- Job: floor of a benchtop laboratory centrifuge of 37 kg. It carries drive, electrics and cabinet.
- Datum: cabinet centre in plan, z from the bench. Top face at z 25.
- Sits inside a welded skirt: inner faces x ±234 and y −276.5, corner radius 21.5, z 9 upward, open at the rear. Nothing may pass y 280.
- Feet with M6 studs: (±185, −205), (±185, 235).
- M4 screws from below to walls: (±222, −198, 30 and 255). To rear panel: (−195, −45 and 95, 264).
- Four M5 chamber pillars: radius 172 about (0, 42), at 45°.
- Drive, 114 across, is removed downward at (0, 42). A cover closes that opening.
- Gas spring foot: two M3 screws at (199, 200.5 and 213.5), pushing down with 310 N. A welded pad backs the floor there from below.
- Circuit board posts: x −160, −98, −36; y −252, −172. Power supply M3: (66, −228.5), (144, −195.5).
- 9 mm drain hoses at (±178, −180). Five M4 earth points.
- 300 a year.

The base is mostly a pattern of holes held in one plane, so I cut it from 2 mm DC01 sheet by laser, bend it once and powder coat it black. The coat is masked round the five earth points, since it insulates and the earth studs must meet bare steel.

The skirt stiffens the front and both sides. The rear edge has no skirt, so I turn it down 16 mm there. The nearest screw holes lie 14 mm from the flange's outer face, clear of the bend.

A 132 mm opening lets the 114 mm drive out with 9 mm to spare all round. Four press nuts at 74 mm radius take its cover.

The feet carry 37 × 9.81 / 4 = 91 N each. They screw into M6 press nuts in 8.7 mm holes, so no one has to hold a nut inside. Wall and panel screws pass through 4.5 mm holes, which leaves play to square up the cabinet. The drain holes are 10 mm, 1 mm over the hose. The spring's 310 N goes into the pad, so the sheet needs only two 3.4 mm holes there.

The model, in CadQuery:

```python
"""Base."""

from math import cos, radians, sin
import cadquery as cq

SIDE, BACK, CORNER_R = 237.5, 280, 25
PLINTH_Z = 9
BASE_Z = 25
SKIN, PLATE = 1.5, 2
FEET = [(x, y) for x in (-185, 185) for y in (-205, 235)]
WALL_SCREWS = [(s * 222, y) for s in (1, -1) for y in (-198, 30, 255)]
SILL_SCREWS = [(x, 264) for x in (-195, -45, 95)]
NOZZLE_AT = (172, 52)
HATCH_R, HATCH_LAP = 66, 16
AXIS_Y = 42
PAD_R = NOZZLE_AT[0]
STRIKER_Y = -180
LOOP_SCREWS = (-6.5, 6.5)
STRUT_X = 199
STRUT_Y = 207
CUP_X = 165
DRAIN_X = 13
DRAIN = (9, 6)
BOARD_AT = (-80, -212)
SUPPLY_AT = (105, -212)
BASE_EARTHS = [(95, 200), (-190, 195), (22, -225), (200, -20), (-190, -135)]
BOARD_HOLES = [(x, y) for x in (-80, -18, 44) for y in (-40, 40)]
BOARD_POSTS = [(BOARD_AT[0] + x, BOARD_AT[1] + y) for x, y in BOARD_HOLES]
SUPPLY_SCREWS = [(-39, -16.5), (39, 16.5)]
CLINCH = {4: (5.4, 7.9, 2), 6: (8.7, 11, 4)}


def polar(r, angle):
    return r * cos(radians(angle)), r * sin(radians(angle))


def ring_of(r, count, start=0):
    return [polar(r, start + 360 * i / count) for i in range(count)]


PILLARS = ring_of(PAD_R, 4, 45)
HATCH_SCREWS = ring_of(HATCH_R + HATCH_LAP / 2, 4, 45)


def circles(plane, *groups):
    """Circles from pairs of a diameter and its places."""
    for d, points in groups:
        plane = plane.pushPoints(points).circle(d / 2)
    return plane


def about_axis(points):
    return [(x, y + AXIS_Y) for x, y in points]


half, front = SIDE - SKIN - PLATE, SKIN + PLATE - BACK
back, bend_r = BACK - PLATE, 2 * PLATE

sheet = (
    cq.Workplane("YZ")
    .moveTo(back, PLINTH_Z)
    .lineTo(back, BASE_Z - bend_r)
    .radiusArc((back - bend_r, BASE_Z), -bend_r)
    .lineTo(front, BASE_Z)
    .lineTo(front, BASE_Z - PLATE)
    .lineTo(back - bend_r, BASE_Z - PLATE)
    .radiusArc((back - PLATE, BASE_Z - bend_r), bend_r - PLATE)
    .lineTo(back - PLATE, PLINTH_Z)
    .close()
    .extrude(half, both=True)
    .edges("|Z").edges("<Y")
    .fillet(CORNER_R - SKIN - PLATE)
)

small = [(SUPPLY_AT[0] + x, SUPPLY_AT[1] + y) for x, y in SUPPLY_SCREWS] + [(STRUT_X, STRUT_Y + y) for y in LOOP_SCREWS]
holes = circles(
    cq.Workplane("XY", origin=(0, 0, BASE_Z)),
    (CLINCH[6][0], FEET),
    (4.5, WALL_SCREWS + SILL_SCREWS),
    (5.5, about_axis(PILLARS)),
    (4.2, BOARD_POSTS),
    (4, BASE_EARTHS),
    (3.4, small),
    (2 * HATCH_R, [(0, AXIS_Y)]),
    (CLINCH[4][0], about_axis(HATCH_SCREWS)),
    (DRAIN[0] + 1, [(s * (CUP_X + DRAIN_X), STRIKER_Y) for s in (1, -1)]),
).extrude(-PLATE)

result = sheet.cut(holes)
```
